Design the wheel that the motor drives in a hobby servo; the servo is over its weight limit, so save what you can.

The motor's pinion is brass, module 0.3, 12 teeth, 20°, shift +0.45, 8.4 mm from the wheel's axis, and gives 15.6 mN m at stall. The reduction is 3.67, and the wheel turns at up to about 4,300 rpm. It is pressed on a bronze pinion of module 0.3 with 13 teeth and shift +0.55, whose tips are turned down to 2.0 mm radius over the lowest 1.4 mm.

Between the floor and the next gear there is 1.8 mm of height, and the room's radius is 6.9 mm. Greased. 12,000 a year.

At stall the teeth carry 15.6 / 1.8 = 8.7 N. On a 1.4 mm face that gives 8.7 / (1.4 x 0.3) x 3.2, about 65 MPa at the root. Titanium grade 2 yields at 275 MPa, so the root has plenty in hand. The flanks have little. With 136 for brass on titanium, 2.5 for the 20° flanks, 1.27 for the ratio and 0.92 for the share of the load that a second pair of teeth takes, they bear 136 x 2.5 x √(8.7 / (3.6 x 1.4) x 1.27) x 0.92, about 460 MPa; titanium starts to yield under such a contact at 1.79 x 275, about 490 MPa. So it serves here, but the face can't be made narrower to save weight. The wheel weighs about 0.60 g where steel would weigh 1.04 g.

The reduction gives 44 teeth, shifted -0.45 to match the pinion, with a tip radius of 6.77 mm inside the 6.9 mm room. The wheel is a flat disc, 1.4 mm thick, as long as the turned-down part of the bronze pinion. That leaves 0.4 mm of the height free. A solid disc would weigh 0.74 g, so six holes of 2.2 mm, evenly spaced on a radius of 4.0 mm, take off 0.14 g. They leave 0.9 mm of wall toward the pinion and 1.0 mm toward the teeth. Between them stand six bridges of 1.8 mm; the wheel's 57 mN m at stall is 14 N at that radius, which shears them at about 1 MPa.

It is turned from bar, drilled with the six holes in the same holding, and hobbed. The middle hole is broached to the pinion's tooth form, 0.02 mm tight, so the torque passes through teeth and not through friction alone.

CAD program (CadQuery, mm):

```python
"""First wheel."""

from math import acos, cos, pi, radians, sin, tan
import cadquery as cq


class Gear:
    def __init__(self, module, teeth, shift, backlash):
        self.module = module
        self.teeth = teeth
        self.shift = shift
        self.backlash = backlash


PRESSURE_ANGLE, ROOT_ROUND = 20, 0.3


def gear_pair(module, pinion, wheel, shift, backlash):
    return Gear(module, pinion, shift, backlash), Gear(module, wheel, -shift, backlash)


MOTOR_PINION, FIRST_WHEEL = gear_pair(0.3, 12, 44, 0.45, 0.02)
FIRST_PINION, SECOND_WHEEL = gear_pair(0.3, 13, 47, 0.55, 0.015)


def pitch_r(gear):
    return gear.module * gear.teeth / 2


def tip_r(gear):
    return pitch_r(gear) + gear.module * (1 + gear.shift)


def root_r(gear):
    return pitch_r(gear) - gear.module * (1.25 - gear.shift)


GRIP = 0.02
SHAVE = 0.06  # where a hardened gear is pressed on a softer one, it shaves the tips of the joint, which takes up what the quench has moved
FIRST_FACE = 1.4
WEB_HOLES, WEB_HOLE_D, WEB_HOLES_R = 6, 2.2, 4  # they lighten the disc between pinion and teeth


def polar(r, angle):
    return (r * cos(angle), r * sin(angle))


def toothed(gear, tip=None, bore=None, grip=0):
    """Involute outline with a tooth on +X and round roots; with bore, the roots end on that radius instead."""
    involute = lambda a: tan(a) - a
    alpha, step = radians(PRESSURE_ANGLE), 2 * pi / gear.teeth
    base, tip, root = pitch_r(gear) * cos(alpha), tip or tip_r(gear), bore or root_r(gear)
    at_base = (pi / 2 + 2 * gear.shift * tan(alpha)) / gear.teeth - (gear.backlash + grip) / (2 * pitch_r(gear)) + involute(alpha)
    start = bore or root + ROOT_ROUND * gear.module
    radii = [start + (tip - start) * (k / 6) ** 1.2 for k in range(7)]
    flank = [(r, at_base - involute(acos(min(base / r, 1)))) for r in radii]
    foot, crest = flank[0][1], flank[-1][1]
    outline = cq.Workplane("XY").moveTo(*polar(start, -foot))
    for a in (k * step for k in range(gear.teeth)):
        outline = (
            outline
            .spline([polar(r, a - half) for r, half in flank[1:]], includeCurrent=True)
            .threePointArc(polar(tip, a), polar(tip, a + crest))
            .spline([polar(r, a + half) for r, half in flank[-2::-1]], includeCurrent=True)
            .threePointArc(polar(root, a + step / 2), polar(start, a + step - foot))
        )
    return outline.close()


def stub_r(pinion):
    """A pinion's teeth are turned down to this radius where they key into their wheel."""
    return round(pitch_r(pinion) + 0.3 * pinion.module, 1)


def socket_pilot_d(pinion):
    return round(2 * root_r(pinion) + 0.8 * pinion.module, 1)


def socket(pinion):
    grip = GRIP if pinion == FIRST_PINION else SHAVE
    return toothed(pinion, stub_r(pinion) - grip / 2, socket_pilot_d(pinion) / 2, GRIP)


wheel = FIRST_WHEEL
pinion = FIRST_PINION
face = FIRST_FACE

web_holes = (
    cq.Workplane("XY")
    .polarArray(WEB_HOLES_R, 0, 360, WEB_HOLES)
    .circle(WEB_HOLE_D / 2)
    .extrude(face)
)

result = (
    toothed(wheel)
    .extrude(face)
    .cut(socket(pinion).extrude(face))
    .cut(web_holes)
)
```
